Two angular contact bearings, bought as a pair with 70 N preload, stand apart on a spindle. This ring separates their inner rings.

- The shaft journal is 35 mm.
- Inner ring faces are flat between 36 and 43.2 mm diameter. Nothing else on the bearings may be touched.
- The outer rings are held 6 mm apart by a separate stationary ring, whose bore is 44 mm.
- The two spacings must agree within 0.002 mm. An error of 0.001 mm changes the preload by an estimated 10 N.
- A lock nut clamps the stack axially. The ring turns at up to 6,000 rpm.
- Yearly need: 1,500.

Length is what matters here. An error of 0.002 mm would shift the preload by about 20 N, more than a quarter of the 70 N built into the pair. The ring is therefore turned from C45 tube and ground to 6 mm in one setting with the ring that separates the outer races, so both come out equal.

The 35.04 mm bore slides over the journal with 0.02 mm clearance each side. The 43 mm outside uses most of the inner ring's flat face, yet stays 0.5 mm clear of the stationary ring. Chamfers of 0.5 mm on all four edges keep burrs off the clamping faces.

The model, in CadQuery:

```python
"""Inner spacer. As long as the outer spacer within 0.002, so that the matched pair keeps the preload ground into it."""

import cadquery as cq

EDGE = 0.5
FRONT_D = 35
FRONT_LAND = 43
SPACER_L = 6
PLAY = 0.04  # the bore is wider than the journal by this, on the diameter

RING_BORE = FRONT_D + PLAY
bore = RING_BORE
outside = FRONT_LAND
length = SPACER_L
edge = EDGE

result = (
    cq.Workplane("XY")
    .circle(outside / 2)
    .circle(bore / 2)
    .extrude(length)
    .edges("%CIRCLE")
    .chamfer(edge)
)
```
